- Top cover of a window cleaning robot: shuts the housing, carries the controls and lets 1.8 l/s of fan air out. 50,000 a year, splashes, 0 to 40 °C.
- Datum: middle of the robot on the glass, y lengthwise, z outward.
- Base rim at z 36: lobes of radius 66.5 about y ±73, waist 120 wide. A 1 mm tongue stands 2 above it, 1.3 in from the outside.
- Base screw towers end at z 48, at (±46.3, ±105.4), (51, −31) and (−51, 31).
- Inside: fan hood, radius 21, to z 82.2; a tube loop to z 77 at (−25, 55); the wires of jack and switches.
- Two air grilles behind the long sides, 100.4 long, z 67 to 84; the openings before them are 97 long, z 68.5 to 83.
- On the y axis: cap 31.4 across at 0, lamp window 71 to 107, button bezel 18 across at −87, M8 jack with a hexagon flange at −114, 5 mm rope hole at −132.7, over the base's rope eye, which is 7.8 across, ends at z 40 and takes a fall.
- Battery switch, cut-out 13.5 x 8.5, at (−43.5, 14).
- Boards at z 59.3, screwed at (±25.5, 92) and (±15, −87).

The cover has to be high only over the fan and the tube, so a spine rises to 91 there and the deck stays between 64 and 69. The collar for the cap ends at 85, 2.8 above the hood.

At 50,000 a year it is an ABS moulding with 2 mm walls, parted at the seam and gated under its rim. Deck and underside draw along z; the 0.2 mm barbs of the wire clips spring off the core. The two openings in the flanks can't, so two slides form them; the slots themselves are left to the grilles.

At the rim a rebate leaves a 1.1 mm lip outside the base's tongue, with 0.2 mm play above it and, as both faces are drafted, 0.12 to 0.17 beside it. Six bosses meet the towers at z 48, with 2.3 mm pilots for 2.9 screws driven from below, so no screw shows. The screws reach z 59 and the pilots end at 60.5, which leaves 1.7 mm of the sloping shoulder over the four end bosses. Pilots up to 61.8 would leave only 0.7 mm there, which would show as a spot. Four smaller bosses carry the boards. The battery switch sits in a well, below a level land for its splash flap. The jack's hexagon lies in a pocket, so tightening the plug can't turn it. Four pairs of fingers under the deck hold the wires. The rope hole's mouth is rounded to 0.5.

The model, in build123d:

```python
"""Cover."""

import functools
import math
from build123d import *

DISC_Y = 73  # centre of each lobe from the middle
LOBE_R, WAIST = 66.5, 60  # radius of the lobes and half the width between them, at the seam
WAIST_R = (DISC_Y**2 + WAIST**2 - LOBE_R**2) / (2 * (LOBE_R - WAIST))
END_Y = DISC_Y + LOBE_R
WALL, DRAFT = 2, 1
BASE_Z, SEAM_Z, DECK_Z, CROWN_Z = 20, 36, 64, 91
SPLIT_Z = 37  # foot of the cone that cuts each flank; the cutters of the bays end 15 higher
SKIRT = [(0, SEAM_Z), (1.4, 48.3), (3, 50.3), (4.4, 59), (10.5, DECK_Z)]
DECK = [(38, 67.4), (58, 68.6)]  # the deck rises straight to the first row and levels out at the second
DOME_R_ALONG, DOME_R_ACROSS = 360, 106
FLANK_X, FLANK_R, FLANK_Z, FLANK_DRAFT = 30, 170, 86.5, 4  # hollow sides of the spine, at their top edge
BAY_Y, BAY_HALF, BAY_FLARE, BAY_R, BAY_Z, BAY_DRAFT = 57, 16.5, 19, 7, 68, 8  # recess at each end, at its foot
RIDGE_R, FOOT_R, CREASE_R = 1.8, 2, 1.2
VENT_HALF = 48.5
VENT_FLOOR_Z = 68.5
VENT_END_Z = 76
VENT_TOP_Z = 83
VENT_SLOPE = 30  # the ceiling of the recess falls toward the slots
GRILLE_T, GRILLE_STOP_Y, GRILLE_PLAY = 1.6, 24, 0.15  # the back of each recess is a piece of its own, so that no solid bar sinks under the ridge
RING_FOOT_D, RING_TOP_D, RING_Z = 38.4, 33.4, 91.8
CAP_D = 31.4
CAP_Z = 90.2
CAP_HOLE_D = 26
CAP_CATCH_Z = 85
WINDOW_Y0, WINDOW_Y1, WINDOW_TIP_Y, WINDOW_HALF0, WINDOW_HALF1 = 71, 102, 107, 15, 23.5
WINDOW_Z, WINDOW_TILT, WINDOW_T = 68.2, 3.8, 1.5  # top at the inner edge; it falls toward the end
LAMP_Y = 92
BUTTON_Y = -87
BEZEL_D = 18
BEZEL_TOP_Z = 70.4
BEZEL_SEAT_Z = 65.2
JACK_Y, JACK_SEAT_Z, JACK_TOP_Z, JACK_THREAD = -114, 65.6, 70.4, 8
JACK_SHOULDER_Z = 63.4
JACK_HEX, JACK_HEX_T = 10, 2  # its flange lies in a pocket, so that the plug's nut can't turn it
ROPE_Y, ROPE_D, GROOVE_W, GROOVE_Y, GROOVE_Z, GROOVE_R = -132.7, 5, 11, -134, 42.3, 0.8
FLAP_X = -43.5
FLAP_Y = 9
FLAP_W = 16
FLAP_L = 31
FLAP_Z = 65.4
PLINTH_W = 15
PLINTH_L = 39
WELL_Y, WELL_W, WELL_L, WELL_Z, WELL_WALL = 14, 12, 17, 60.5, 1.5  # the battery switch sits in a well under the flap
STUD = (3.5, -11)
STUD_D = 2.6
CLIP_X, CLIP_Z, CLIP_SLOT, CLIP_BARB = 44, 55.7, 1.7, 0.2  # wire clips under the deck
CLIPS = [(CLIP_X, -48), (CLIP_X, -8), (CLIP_X, 26), (-CLIP_X, 48)]
BASE_WALL = 2.3
TONGUE_T, TONGUE_H, SEAM_PLAY = 1, 2, 0.2  # half-lap at the seam
TOWER_R, TOWER_ANGLE, WAIST_TOWER, TOWER_Z = 56.5, 55, (51, -31), 48  # six cover screws
TOWERS = [(sx * TOWER_R * math.sin(math.radians(TOWER_ANGLE)), sy * (DISC_Y + TOWER_R * math.cos(math.radians(TOWER_ANGLE))))
          for sx in (1, -1) for sy in (1, -1)] + [(s * WAIST_TOWER[0], s * WAIST_TOWER[1]) for s in (1, -1)]
BOSS_D = 6.2
PILOT_D = 2.3
SMALL_BOSS_D = 4.8
SMALL_PILOT_D = 1.7
BOARD_T = 1.6
SMALL_BOARD_Z = 57.7  # lamp and switch boards
SMALL_BOARD_TOP_Z = SMALL_BOARD_Z + BOARD_T
LAMP_BOSS_X = 25.5
SWITCH_BOSS_X = 15
ROCKER_CUT = (13.5, 8.5)
DOWN = (Align.CENTER, Align.CENTER, Align.MAX)


def tan(degrees):
    return math.tan(math.radians(degrees))


def drafted(sketch, z0, z1, angle=DRAFT):
    """The sketch at z0, narrowing by the draft angle toward z1."""
    solid = Solid.extrude_taper(sketch.face(), (0, 0, abs(z1 - z0)), angle)
    return Pos(0, 0, z0) * (solid if solid.center().Z * (z1 - z0) > 0 else solid.mirror(Plane.XY))


def peg(d, root, tip, angle=DRAFT):
    """A boss or core pin, d across at its tip, that thickens toward its root."""
    length = abs(tip - root)
    place = Plane((0, 0, root), x_dir=(1, 0, 0), z_dir=(0, 0, math.copysign(1, tip - root)))
    return Solid.make_cone(d / 2 + length * tan(angle), d / 2, length, place)


def rod(d, z0, z1):
    return Solid.make_cylinder(d / 2, abs(z1 - z0), Plane.XY.offset(min(z0, z1)))


def pilot(d, mouth, floor):
    """A drafted hole for a thread-forming screw, d across where the screw grips."""
    return peg(d - 2 * (abs(floor - mouth) - 1.5 * d) * tan(0.55), mouth, floor, 0.55)


def turned(*points):
    """A solid of revolution about z through (radius, height) points."""
    with BuildPart() as part:
        with BuildSketch(Plane.XZ):
            with BuildLine():
                Polyline(*points, close=True)
            make_face()
        revolve(axis=Axis.Z)
    return part.part


def hexagon(across_flats):
    with BuildSketch() as outline:
        RegularPolygon(across_flats / 2, 6, major_radius=False)
    return outline.sketch


def plan(inset):
    """The waisted outline of the housing, so far inside the seam."""
    meet = math.atan2(DISC_Y, WAIST + WAIST_R)
    x, y = (LOBE_R - inset) * math.cos(meet), DISC_Y - (LOBE_R - inset) * math.sin(meet)
    with BuildSketch() as outline:
        with BuildLine():
            ThreePointArc((x, -y), (WAIST - inset, 0), (x, y))
            ThreePointArc((x, y), (0, END_Y - inset), (-x, y))
            ThreePointArc((-x, y), (inset - WAIST, 0), (-x, -y))
            ThreePointArc((-x, -y), (0, inset - END_Y), (x, -y))
        make_face()
    return outline.sketch


def round_the_plan(section):
    """A section (x: distance in from the seam, y: height) carried round the housing and filled in the middle."""
    meet = math.degrees(math.atan2(DISC_Y, WAIST + WAIST_R))
    face = Pos(0, DISC_Y) * Rot(0, 0, -meet) * Plane((LOBE_R, 0, 0), x_dir=(-1, 0, 0), z_dir=(0, 1, 0)).location * section.face()
    lobe = Solid.revolve(face, 180 + 2 * meet, Axis((0, DISC_Y, 0), (0, 0, 1)))
    side = Solid.revolve(face, 2 * meet, Axis((WAIST + WAIST_R, 0, 0), (0, 0, 1)))
    inner = section.edges().sort_by(Axis.X)[-1].bounding_box()
    with BuildPart() as body:
        with PolarLocations(0, 2):
            add([lobe, side])
        extrude(Pos(0, 0, inner.min.Y) * plan(round(inner.max.X, 3)), inner.size.Y, dir=(0, 0, 1))
    return body.part


def inward(rows, wall):
    """The rows of a section, moved into the housing by a wall."""
    ways = [(Vector(b) - Vector(a)).normalized() for a, b in zip(rows, rows[1:])]
    normals = [Vector(w.Y, -w.X) for w in (ways[0], *ways, ways[-1])]
    return [Vector(p) + (a + b) * (wall / (1 + a.dot(b))) for p, a, b in zip(rows, normals, normals[1:])]


def skirt(wall):
    """Two bands with a ledge between them, and the shoulder, which runs on past the deck."""
    shoulder = Vector(SKIRT[-1]) * 1.8 - Vector(SKIRT[-2]) * 0.8
    *rows, clear = inward([*SKIRT[:-1], shoulder, shoulder + (10, 15)], wall)  # the last row passes over the spine's ridges
    with BuildSketch() as section:
        with BuildLine():
            foot = rows[0] + (rows[0] - rows[1]) * (0.1 if wall else 0)
            FilletPolyline(foot, *rows[1:], radius=CREASE_R)
            Polyline(rows[-1], clear, (clear.X, CROWN_Z + 5), (30, CROWN_Z + 5), (30, foot.Y), foot)
        make_face()
    return round_the_plan(section.sketch)


def deck(wall):
    """The gently crowned floor of the two scoops and the two end bays."""
    start = Vector(SKIRT[-1]) * 1.5 - Vector(DECK[0]) * 0.5
    with BuildSketch() as section:
        with BuildLine():
            slope = Line(start, DECK[0])
            TangentArc(*DECK, tangent=slope % 1)
            Polyline(DECK[1], (DECK[1][0], BASE_Z), (start.X, BASE_Z), start)
        make_face()
    return Pos(0, 0, -wall) * round_the_plan(section.sketch)


def flank(depth, angle=FLANK_DRAFT):
    """What is taken off the +x side of the spine, so much deeper than its flank."""
    return Pos(FLANK_X + FLANK_R, 0) * peg(2 * (FLANK_R + depth - (FLANK_Z - SPLIT_Z) * tan(angle)), CROWN_Z + 8, SPLIT_Z, angle)


def bay(wall):
    """The flared recess at the +y end."""
    low, reach = SPLIT_Z + 15, 100
    with BuildSketch() as outline:
        wide = BAY_HALF + reach * tan(BAY_FLARE)
        Polygon((-BAY_HALF, BAY_Y), (BAY_HALF, BAY_Y), (wide, BAY_Y + reach), (-wide, BAY_Y + reach), align=None)
        fillet(outline.vertices().group_by(Axis.Y)[0], BAY_R)
        offset(amount=wall + (CROWN_Z + 5 - BAY_Z) * tan(BAY_DRAFT), kind=Kind.INTERSECTION)
    return drafted(outline.sketch, CROWN_Z + 5, low, BAY_DRAFT)


def spine(wall):
    """The X-shaped back: a dome, less two flanks and two bays."""
    with BuildPart() as back:
        with BuildSketch(Plane.XZ):
            with Locations((0, CROWN_Z - DOME_R_ACROSS)):
                Circle(DOME_R_ACROSS - wall)
            with Locations((0, CROWN_Z)):
                Rectangle(130, 100, mode=Mode.INTERSECT)
        revolve(back.pending_faces.pop().rotate(hinge := Axis((0, 0, CROWN_Z - DOME_R_ALONG), (1, 0, 0)), -25), hinge, 50)
        split(bisect_by=Plane.XY.offset(SKIRT[-2][1] - 4))
        with PolarLocations(0, 2):
            add([flank(wall), bay(wall)], mode=Mode.SUBTRACT)
        if not wall:
            dome = back.faces().filter_by(GeomType.TORUS)[0]
            fillet([e for e in dome.edges() if e.position_at(0.5).Z > DECK_Z], RIDGE_R)
    return back.part


@functools.cache
def hull(wall):
    """The cover as one solid; with a wall, the room inside it."""
    with BuildPart() as body:
        add(deck(wall))
        add(spine(wall))
        if not wall:
            fillet(body.edges(Select.NEW), FOOT_R)  # the spine flows into the deck
        add(skirt(wall), mode=Mode.INTERSECT)
    return body.part


def vent_prism(wall):
    """The floor and the ends of the finger recess in the +x flank, or the back of their wall."""
    end, top, reach = VENT_END_Z + 0.4, VENT_TOP_Z + 0.4, FLANK_X + 15
    with BuildSketch() as outline:
        with BuildLine():
            Polyline((VENT_HALF, end), (VENT_HALF, VENT_FLOOR_Z), (-VENT_HALF, VENT_FLOOR_Z), (-VENT_HALF, end))
            ThreePointArc((-VENT_HALF, end), (0, top), (VENT_HALF, end))
        make_face()
        fillet(outline.vertices().group_by(Axis.Y)[1], 2.5)
        fillet(outline.vertices().group_by(Axis.Y)[0], 1)
        offset(amount=wall + (reach - FLANK_X) * tan(DRAFT))
    return Plane.YZ * drafted(outline.sketch, reach, FLANK_X - 12)


def vent_ceiling(wall):
    """All that lies under the arched, sloping ceiling of the recess, or under the back of its wall."""
    out = FLANK_R - math.sqrt(FLANK_R**2 - VENT_HALF**2) + (FLANK_Z - VENT_END_Z) * tan(FLANK_DRAFT)  # the flank is hollow, so its ends stand further out
    half, lift = VENT_HALF + 0.3 + wall, wall / math.cos(math.radians(VENT_SLOPE))
    end, top = VENT_END_Z - out * tan(VENT_SLOPE) + lift - wall / 2, VENT_TOP_Z - 0.15 + lift
    with BuildPart() as under:
        with BuildSketch(Plane.YZ.offset(FLANK_X)) as arch:
            with BuildLine():
                Polyline((half, end), (half, SEAM_Z), (-half, SEAM_Z), (-half, end))
                ThreePointArc((-half, end), (0, top), (half, end))
            make_face()
            fillet(arch.vertices().group_by(Axis.Y)[1], 3 + wall)
        extrude(amount=20, dir=(1, 0, tan(VENT_SLOPE)), both=True)
    return under.part


def vent(wall, back):
    """The recess as far as this back, or with a wall its outside."""
    with BuildPart() as recess:
        add(vent_prism(wall))
        add(back, mode=Mode.INTERSECT)
        add(vent_ceiling(wall), mode=Mode.INTERSECT)
    return recess.part


def grille_ribs():
    """Two ribs guide the grille up behind the +x flank, and two stop it"""
    guide = VENT_HALF + GRILLE_T + GRILLE_PLAY + 0.8
    with BuildPart() as ribs:
        for s in (1, -1):
            add(rib(FLANK_X - 3.5, s * GRILLE_STOP_Y, FLANK_X + 1, s * GRILLE_STOP_Y, CROWN_Z, VENT_END_Z, 1))
        add(vent_ceiling(GRILLE_T), mode=Mode.SUBTRACT)
        for s in (1, -1):
            add(rib(FLANK_X + 3.5, s * guide, FLANK_X + 9, s * guide, CROWN_Z, VENT_FLOOR_Z, 1))
    return ribs.part


def slot_to_end(width, y):
    """A round-ended channel that opens toward the jack end."""
    with BuildSketch() as channel:
        with Locations((0, y - 10)):
            SlotCenterToCenter(20, width, rotation=90)
    return channel.sketch


WINDOW_PLACE = Pos(0, WINDOW_Y0, WINDOW_Z) * Rot(-WINDOW_TILT, 0, 0)


def window_plan(grow):
    with BuildSketch() as pane:
        with BuildLine():
            far = WINDOW_Y1 - WINDOW_Y0
            Polyline((WINDOW_HALF1, far), (WINDOW_HALF0, 0), (-WINDOW_HALF0, 0), (-WINDOW_HALF1, far))
            ThreePointArc((-WINDOW_HALF1, far), (0, WINDOW_TIP_Y - WINDOW_Y0), (WINDOW_HALF1, far))
        make_face()
        if grow:
            offset(amount=grow, kind=Kind.INTERSECTION)
        fillet(pane.vertices(), 1.5 + max(grow, 0))
    return pane.sketch


def flap_plan(width, length, corner=2.5):
    with BuildSketch() as outline:
        RectangleRounded(width, length, corner)
    return outline.sketch


def wire_clip():
    """Two fingers that hang from the deck; wires snap in between them along y"""
    slot = CLIP_SLOT / 2
    with BuildPart() as clip:
        with BuildSketch(Plane.XZ):
            Polygon((slot - 0.08, DECK_Z), (slot, CLIP_Z + 1.3), (slot - CLIP_BARB, CLIP_Z + 0.7), (slot + 0.15, CLIP_Z), (slot + 1.25, CLIP_Z), (slot + 1.4, DECK_Z), align=None)
            mirror(about=Plane.YZ)
        extrude(amount=3, both=True)
        add(rib(-4, 0, 4, 0, DECK_Z, CLIP_Z, 4), mode=Mode.INTERSECT)
    return clip.part


def cover_shell():
    """The cover without the windows of the two finger recesses."""
    lamp_bosses = [(s * LAMP_BOSS_X, LAMP_Y) for s in (1, -1)]
    switch_bosses = [(s * SWITCH_BOSS_X, BUTTON_Y) for s in (1, -1)]
    with BuildPart() as room:
        add(hull(WALL))
        add(Pos(FLAP_X, FLAP_Y) * drafted(flap_plan(PLINTH_W - 2 * WALL, PLINTH_L - 2 * WALL), SKIRT[-2][1], FLAP_Z - WALL))
        with PolarLocations(0, 2):
            add(grille_ribs(), mode=Mode.SUBTRACT)
        add(drafted(slot_to_end(GROOVE_W + 2 * WALL + 1.2, GROOVE_Y), DECK_Z + 4, GROOVE_Z - WALL, 1.5), mode=Mode.SUBTRACT)
        add(WINDOW_PLACE * drafted(window_plan(2.2), 0, -WINDOW_T - 1.5, 8), mode=Mode.SUBTRACT)
        add(peg(CAP_D + 2, CROWN_Z, CAP_Z - WALL - 0.6), mode=Mode.SUBTRACT)
        add(peg(CAP_HOLE_D + 3.2, CROWN_Z, CAP_CATCH_Z), mode=Mode.SUBTRACT)  # collar for the cap's hooks
        add(Pos(0, BUTTON_Y) * peg(BEZEL_D + 4, DECK_Z + 4, BEZEL_SEAT_Z), mode=Mode.SUBTRACT)
        add(Pos(0, JACK_Y) * peg(JACK_HEX + 5, DECK_Z + 3, JACK_SHOULDER_Z - JACK_HEX_T), mode=Mode.SUBTRACT)
        add(Pos(FLAP_X, WELL_Y) * drafted(flap_plan(WELL_W + 2 * WELL_WALL, WELL_L + 2 * WELL_WALL), DECK_Z + 1, WELL_Z - WELL_WALL), mode=Mode.SUBTRACT)
        with Locations(*CLIPS):
            add(wire_clip(), mode=Mode.SUBTRACT)
        with Locations(*TOWERS):
            add(peg(BOSS_D, DECK_Z + 2, TOWER_Z), mode=Mode.SUBTRACT)
        with Locations(*lamp_bosses, *switch_bosses):
            add(peg(SMALL_BOSS_D, DECK_Z + 4, SMALL_BOARD_TOP_Z), mode=Mode.SUBTRACT)
    with BuildPart() as cover:
        add(hull(0))
        add(drafted(slot_to_end(GROOVE_W + 0.8, GROOVE_Y), DECK_Z + 3, GROOVE_Z, 1.2), mode=Mode.SUBTRACT)  # groove over the rope's hole
        fillet(cover.edges(Select.NEW), GROOVE_R)
        add(turned((0, CAP_Z - 2), (RING_FOOT_D / 2 + 0.6, CAP_Z - 2), (RING_FOOT_D / 2, CAP_Z - 0.9), (RING_TOP_D / 2, RING_Z), (0, RING_Z)))
        add(Pos(FLAP_X, FLAP_Y) * drafted(flap_plan(PLINTH_W + 0.8, PLINTH_L + 0.8, 4), DECK_Z - 3, FLAP_Z, 5))  # level plinth for the flap
        add(Pos(0, JACK_Y) * peg(12, DECK_Z, JACK_SEAT_Z, 30))
        add(room.part, mode=Mode.SUBTRACT)
        add(drafted(plan(BASE_WALL - TONGUE_T - SEAM_PLAY), SEAM_Z - 0.5, SEAM_Z + TONGUE_H + SEAM_PLAY, 3), mode=Mode.SUBTRACT)
        add(Pos(0, ROPE_Y) * rod(ROPE_D, GROOVE_Z - WALL - 1, GROOVE_Z), mode=Mode.SUBTRACT)
        fillet(cover.edges(Select.NEW).sort_by(Axis.Z)[-1], 0.5)  # the rope bends over this mouth
        # seats of cap, window, bezel, jack and flap
        add([peg(CAP_D + 0.4, RING_Z + 1, CAP_Z), peg(CAP_HOLE_D, CAP_Z + 1, CAP_CATCH_Z - 0.2, 0.5)], mode=Mode.SUBTRACT)
        add([WINDOW_PLACE * drafted(window_plan(0.62), 2, -WINDOW_T, 6), WINDOW_PLACE * drafted(window_plan(-1.5), -1, -WINDOW_T - 2, 6)], mode=Mode.SUBTRACT)
        add(Pos(0, BUTTON_Y) * peg(BEZEL_D + 0.2, BEZEL_TOP_Z, BEZEL_SEAT_Z - 1, 0.5), mode=Mode.SUBTRACT)
        with Locations((0, JACK_Y)):
            add([peg(12.4, JACK_SEAT_Z + 2, JACK_SEAT_Z, 30), rod(JACK_THREAD + 0.2, DECK_Z - 3, JACK_TOP_Z), drafted(hexagon(JACK_HEX + 0.35), DECK_Z - 3, JACK_SHOULDER_Z)], mode=Mode.SUBTRACT)
        with Locations((FLAP_X, FLAP_Y)):
            add(drafted(flap_plan(FLAP_W + 0.6, FLAP_L + 0.6), FLAP_Z + 2, FLAP_Z, 3), mode=Mode.SUBTRACT)
            add(Pos(STUD) * rod(STUD_D, FLAP_Z - WALL - 1, FLAP_Z), mode=Mode.SUBTRACT)
        with Locations((FLAP_X, WELL_Y)):
            add(drafted(flap_plan(WELL_W, WELL_L, 1.5), FLAP_Z, WELL_Z), mode=Mode.SUBTRACT)
            with Locations((0, 0, WELL_Z)):
                Box(*ROCKER_CUT[::-1], WELL_WALL, align=DOWN, mode=Mode.SUBTRACT)
        with Locations(*TOWERS):
            add(pilot(PILOT_D, TOWER_Z, DECK_Z - 3.5), mode=Mode.SUBTRACT)  # any deeper, it would thin the sloping shoulder
        with Locations(*lamp_bosses, *switch_bosses):
            add(pilot(SMALL_PILOT_D, SMALL_BOARD_TOP_Z, DECK_Z + 1.2), mode=Mode.SUBTRACT)
    return cover.part


def rib(x0, y0, x1, y1, z0, z1, thick=1.4, angle=0.6):
    """A drafted rib between two places in plan, rooted at z0."""
    with BuildSketch() as root:
        with Locations(((x0 + x1) / 2, (y0 + y1) / 2)):
            Rectangle(math.hypot(x1 - x0, y1 - y0), thick + 2 * abs(z1 - z0) * tan(angle), rotation=math.degrees(math.atan2(y1 - y0, x1 - x0)))
    return drafted(root.sketch, z0, z1, angle)


with BuildPart() as cover:
    add(cover_shell())
    with PolarLocations(0, 2):
        add(vent(0, flank(WALL + 0.5)), mode=Mode.SUBTRACT)

result = cover.part
```
